An indoor robot's drive wheel hangs on a swinging arm. This part joins the arm's pivot pin to the chassis. Datum: the base plate's top, below the pin's middle.

- Pin: 15.97 mm diameter, lying crosswise 24 mm up, with 64.1 mm between its head and its retaining clip.
- Arm: 36 mm wide over its bearing flanges, with an eye of 17 mm radius. It leaves rearward and swings 9° up and 8° down.
- Base plate: 6 mm thick, countersunk from below for four M6 x 16 screws, 26 mm apart lengthwise and 48 mm crosswise.
- A steel wall stands 24 mm ahead of the pin.
- Worst load through the pin: 56 N m about the robot's long axis, 17 N m about the vertical, 260 N forward and 280 N upward.
- Floors are mopped wet.
- 240 a year.

The tilting moment governs, so the pin needs two supports set well apart. A fork 64 mm wide fills the pin's grip length. Its slot is 36.4 mm, which leaves the arm 0.4 mm of side play and two cheeks of 13.8 mm.

The cheeks' middles are 50.2 mm apart. The harder-loaded one carries 56,000/50.2 + 140 = 1,256 N vertically and about 470 N lengthwise, together 1,341 N. Over 16 x 13.8 mm that is 6.1 MPa, which 6061 takes easily, and bare aluminium stands damp floors.

The block is milled from flat bar. Both cheeks are reamed in one pass before the slot is cut, so the bores line up. The slot's floor is 5 mm thick and stays 2 mm clear of the arm's eye. Its mouth is chamfered 1 mm to lead the arm in.

A length of 40 mm leaves 4 mm to the wall ahead. The M6 threads run 12 mm up into the cheeks, and the screws reach 10 mm.

The model, in build123d:

```python
"""Pivot block."""

from build123d import *

CLEARANCE = 28  # floor to base plate
BASE_T = 6
BASE_TOP = CLEARANCE + BASE_T
PIVOT_Z = 58
ARM_W = 30
BLOCK_L, BLOCK_W, BLOCK_H, BLOCK_FLOOR = 40, 64, 40, 5
BLOCK_SCREWS, BLOCK_THREAD = (26, 48), 12
PIN_D = 16
BUSH_FLANGE_T = 3
BLOCK_SLOT = ARM_W + 2 * BUSH_FLANGE_T + 0.4
PITCH = {3: 0.5, 4: 0.7, 5: 0.8, 6: 1, 8: 1.25, 10: 1.5, 12: 1.75}
EDGE = 0.5  # lead-in chamfer
UP = (0, 0, 1)
DOWN = (0, 0, -1)
REAR = (1, 0, 0)
RIGHT = (0, 1, 0)
SIDES = (-1, 1)
CUT = Mode.SUBTRACT


def facing(point, way):
    """A place whose z points along way."""
    return Plane(point, x_dir=RIGHT if way[0] else REAR, z_dir=way).location


def grid(dx, dy, x=0, y=0):
    return [(x + i * dx / 2, y + j * dy / 2) for i in SIDES for j in SIDES]


def level(points, z, way=UP):
    return [facing((x, y, z), way) for x, y in points]


def slab(x0, x1, y0, y1, z0, z1, mode=Mode.ADD):
    with Locations(((x0 + x1) / 2, (y0 + y1) / 2, (z0 + z1) / 2)):
        Box(abs(x1 - x0), abs(y1 - y0), abs(z1 - z0), mode=mode)


def disc(d, z0, z1, mode=Mode.ADD):
    with Locations((0, 0, (z0 + z1) / 2)):
        Cylinder(d / 2, abs(z1 - z0), mode=mode)


def holes(places, d, depth):
    with Locations(*places):
        disc(d, 0, -depth, CUT)


def blind_threads(places, d, depth):
    holes(places, d, depth)
    holes(places, d - PITCH[d], depth + 2 * PITCH[d])


with BuildPart() as block:
    slab(-BLOCK_L / 2, BLOCK_L / 2, -BLOCK_W / 2, BLOCK_W / 2, 0, BLOCK_H)
    slab(-BLOCK_L / 2, BLOCK_L / 2, -BLOCK_SLOT / 2, BLOCK_SLOT / 2, BLOCK_FLOOR, BLOCK_H, CUT)
    mouth = [e for e in block.edges().filter_by(Axis.X).group_by(Axis.Z)[-1] if abs(e.center().Y) < BLOCK_W / 2 - 1]
    chamfer(mouth, 2 * EDGE)
    holes([facing((0, BLOCK_W / 2, PIVOT_Z - BASE_TOP), RIGHT)], PIN_D, BLOCK_W)
    chamfer([e for e in block.edges().filter_by(GeomType.CIRCLE) if abs(e.arc_center.Y) > BLOCK_W / 2 - 1], EDGE)
    blind_threads(level(grid(*BLOCK_SCREWS), 0, DOWN), 6, BLOCK_THREAD)

result = block.part
```
